At the waist and at the top of each leg, a small robot turns on a servo that is held from one side only. Without help, the servo's output shaft would take all the tilting load. This part supports the turning bracket round the horn. Datum: the servo's axis, on the face of its case.

- Horn: 22 mm in diameter, its face 3.5 mm up. A flat bracket of bare aluminium is screwed to it and turns up to 60° each way; the narrowest bracket is 22 mm wide, and flat to 25 mm ahead and 13.5 behind.
- A pad on the case, 21 mm wide and 2 mm high, begins 12 mm behind the axis.
- The case is 32 mm wide and ends 11.5 mm ahead of the axis, with a chamfer of 0.4 mm round its face. Its front corners are cut off at 45°, which leaves the front end 18 mm wide.
- The part must not turn with the bracket, and no screws are free for it.
- Tilting moment: up to 1.8 N m fore and aft. No lubrication.
- 120 a year.

A plain washer between case and bracket does this. Acetal slides dry on smooth aluminium, and is quickly turned from bar.

The ring is 3.45 mm thick in a gap of 3.5, so it runs free and touches as soon as the bracket tilts by 0.05 mm. Its bore of 22.4 mm clears the horn. The outside is 30 mm, which moves the support behind the axis from the horn's edge at 11 mm out to 13.5, where the bracket's flat ends. There the moment presses with 1.8 / 0.0135 = 133 N; on some 40 mm² that is about 3 MPa, little for acetal.

Ahead, the ring overhangs the case, whose flat face ends at 11.5 - 0.4 = 11.1 mm, so there it reaches hardly further than the horn's edge. The moment presses with 1.8 / 0.0111 = 162 N, on some 18 mm² beside the case's front edge. That is about 9 MPa, still far below acetal's yield at some 60.

At 30 mm the ring overlaps the servo's pad. A step 18.4 mm wide and 2 mm deep is milled there, which leaves 1.45 mm over the pad. The step's corners stand against the pad's end and keep the ring from turning, without a screw.

The model, in FreeCAD:

```python
"""Thrust ring. Lies on the case round a horn that has no idler opposite, and takes the tilt off the output shaft; its step fits over the pad, which keys it."""

import FreeCAD as App
import Part
from FreeCAD import Vector

FLANGE, PAD, HORN = 17, 19, 20.5  # faces, from the case's middle plane
HORN_D = 22
THRUST_D, THRUST_BORE, THRUST_T, THRUST_EDGE = 30, HORN_D + 0.4, HORN - FLANGE - 0.05, 0.3  # ring round the horns of waist and hip yaw
THRUST_STEP = 9.2  # half width of the ring's step, whose corners stand against the end of the pad


def block(xs, ys, zs):
    return Part.makeBox(xs[1] - xs[0], ys[1] - ys[0], zs[1] - zs[0], Vector(xs[0], ys[0], zs[0]))


bore, rim = THRUST_BORE / 2, THRUST_D / 2
washer = Part.makeCylinder(rim, THRUST_T).cut(Part.makeCylinder(bore, THRUST_T))
bore_edge = [
    e for e in washer.Edges
    if isinstance(e.Curve, Part.Circle) and abs(e.Curve.Radius - bore) < 1e-6 and abs(e.Curve.Center.z) < 1e-6
]
washer = washer.makeChamfer(THRUST_EDGE, bore_edge)
washer = washer.cut(block((-THRUST_STEP, THRUST_STEP), (-rim - 1, 0), (0, PAD - FLANGE)))

result = washer
Part.show(result)
```
